Outer body of a microscope's strongest objective. All heights are from the shoulder that seats on the turret; the object lies 33 mm below it.

- Turret port: RMS thread, 20.32 mm x 36 per inch, flat face around it.
- Lens cell: 14.37 mm in diameter, with a 15.1 mm flange whose underside must rest at -14 mm. The cell slides up 2 mm if it hits a slide, and must return to the same place and axis.
- A spring, 14.8 mm outside, presses the cell down with about 1 N. A ring threaded M16 x 0.5 over 4 mm of its length backs it, with its top at +4 mm.
- A rubber grip ring, 7 mm long and 17.2 mm in the bore, must stay on the outside.
- Screwed in and out by hand.
- 20,000 a year.

The cell's return position and axis are what matter, so its guide, its seat and the outer shoulder are turned together from brass bar. Brass cuts cleanly at these fine threads. Chrome plating covers it.

The guide bore is 14.4 mm, 0.03 mm over the cell, and runs 14.5 mm. Above it the bore opens to 15.2 mm, and the step at -14 mm stops the flange. The same wider bore houses the spring. At the top, a short relief leads into the M16 x 0.5 thread.

Outside, the RMS thread has a 1.3 mm relief so that the shoulder, 21.7 mm across, seats fully. The sleeve below is 18.8 mm, with a groove 17.6 mm in diameter and 7 mm long into which the grip ring is stretched. The wall there is still 1.6 mm. The barrel ends at -28.5 mm, 4.5 mm above the object.

CAD program (CadQuery, mm):

```python
"""Barrel 40x."""

import cadquery as cq

RMS_D = 20.32
RMS_L = 4
BARREL_D, BARREL_L, SLEEVE_D = 21.7, 11, 18.8
GRIP_SEAT_D = 17.6
GRIP_L = 7
BARRELS = {4: (-23.5, -13.5), 10: (-24.8, -14), 40: (-28.5, -18)}  # end of the sleeve, top of the grip
LOCK_THREAD = 16
BARREL_BORE = 15.2
CELL_D = 14.4
CELL_FLANGE_Z = -14


def half_section(*corners):
    """The section of a round piece about z, from corners (diameter, z)."""
    return cq.Workplane("XZ").polyline([(d / 2, z) for d, z in corners]).close()


def barrel_outside(power):
    end, grip = BARRELS[power]
    return [
        (RMS_D - 2 * 0.5, RMS_L), (RMS_D, RMS_L - 0.5),
        (RMS_D, 1.3), (RMS_D - 1.1, 1.3), (RMS_D - 1.1, 0),
        (BARREL_D - 2 * 0.2, 0), (BARREL_D, -0.2),
        (BARREL_D, -BARREL_L + 0.6), (BARREL_D - 2 * 0.6, -BARREL_L),
        (SLEEVE_D, -BARREL_L), (SLEEVE_D, grip),
        (GRIP_SEAT_D, grip), (GRIP_SEAT_D, grip - GRIP_L), (SLEEVE_D, grip - GRIP_L),
        (SLEEVE_D, end + 0.7), (SLEEVE_D - 2 * 0.7, end),
    ]


LOCK_SEAT = [(BARREL_BORE, 0), (LOCK_THREAD + 0.1, 0), (LOCK_THREAD + 0.1, 0.9), (LOCK_THREAD, 0.9), (LOCK_THREAD, RMS_L)]

barrel = half_section(
    *barrel_outside(40),
    (CELL_D, BARRELS[40][0]),
    (CELL_D, CELL_FLANGE_Z),
    (BARREL_BORE, CELL_FLANGE_Z),
    *LOCK_SEAT,
).revolve(360, (0, 0, 0), (0, 1, 0))

result = barrel
```
